A tap handle must rock about a point and push a sliding valve. Heights are from the pivot's centre, positive toward the handle.

- Pivot: a body seat of 30° a side and a washer above hold a 14 mm ball.
- Below: the seat's throat is 12 mm wide from -3.6 to -6.5, then 15 mm wide to -11.5.
- Valve: a 9.92 mm shaft with its axis at -15, slotted 9.08 mm along and 5.6 mm across, with corners of 1.6 mm radius. It moves 5.1 mm for a 20° swing.
- Above: a fixed cover's mouth widens from 12.6 mm at +6.3 to 14.4 mm at +8.8 and stops the swing.
- A collar with an 11.8 mm counterbore seats at +13.5. Collar and handle screw on an M10 x 1.5 thread reaching +48.
- Load: 100 N at +128, either way, without bending.
- Wet with beer and cleaner.
- 30,000 a year.

Bending decides this part. Pulled against the cover's mouth, the stem sees 100 × 119 = 11,900 N mm. At 7.5 mm diameter that is 290 MPa, so the bar is hard-drawn stainless 304 with about 500 MPa yield. The same stem just meets the mouth at 20°.

Pushed the other way, the tab carries 100 × 128 / 15 = 853 N. The neck starts at 4.8 mm, where the stress is about 300 MPa, and thickens to 7 mm at the ball as the moment grows. Fillets of 2.5 mm ease both ends of the neck.

Everything is round and turned in one piece: a 9 mm tab, the 14 mm ball, the stem, an 11.5 mm shoulder for the collar and the M10 stud. Only the tab is then milled, to 5 mm thick. The slot is 0.6 mm wider, but the tab's edges meet its rounded corners first, which leaves about 0.17 mm of play across the slot. The surface is passivated.

CAD program (CadQuery, mm):

```python
"""Lever."""

from math import sqrt
import cadquery as cq

STUD_D = 10
PIVOT = 15
BALL_D = 14
STEM_D = 7.5
STEM_TO = 11.8
STEM_R = 1.6
SHOULDER_D, STUD_FROM, STUD_TO = 11.5, 13.5, 48  # the collar seats on the shoulder, clear of the cover
TAB_D, TAB_T, NECK_D, NECK_ROOT_D, NECK_R = 9, 5, 4.8, 7, 2.5  # the neck thickens toward the ball, as its load does


def on_sphere(radius, d):
    """Height above a sphere's centre at which it is d across."""
    return sqrt(radius**2 - d**2 / 4)


ball, tab = BALL_D / 2, TAB_D / 2
neck_from = on_sphere(tab, NECK_D) - PIVOT
neck_to = -on_sphere(ball, NECK_ROOT_D)
stem_from = on_sphere(ball, STEM_D)

lever = (
    cq.Workplane("XZ")
    .moveTo(0, -PIVOT - tab)
    .threePointArc((tab, -PIVOT), (NECK_D / 2, neck_from))
    .lineTo(NECK_ROOT_D / 2, neck_to)
    .threePointArc((ball, 0), (STEM_D / 2, stem_from))
    .lineTo(STEM_D / 2, STEM_TO)
    .lineTo(SHOULDER_D / 2, STEM_TO + 1)
    .lineTo(SHOULDER_D / 2, STUD_FROM)
    .lineTo(STUD_D / 2, STUD_FROM)
    .lineTo(STUD_D / 2, STUD_TO)
    .lineTo(0, STUD_TO)
    .close()
    .revolve(360, (0, 0, 0), (0, 1, 0))
)
lever = (
    lever.edges("%CIRCLE")
    .filter(lambda e: any(abs(e.Center().z - z) < 0.01 for z in (neck_from, neck_to, stem_from)))
    .fillet(NECK_R)
)
lever = lever.edges(cq.NearestToPointSelector((0, 0, STEM_TO))).fillet(STEM_R)
lever = lever.faces(">Z").edges().chamfer(1)

# flats of the tab
flats = (
    cq.Workplane("XY", origin=(0, 0, -PIVOT))
    .pushPoints([(tab + TAB_T / 2, 0), (-tab - TAB_T / 2, 0)])
    .box(TAB_D, TAB_D, TAB_D)
)

result = lever.cut(flats)
```
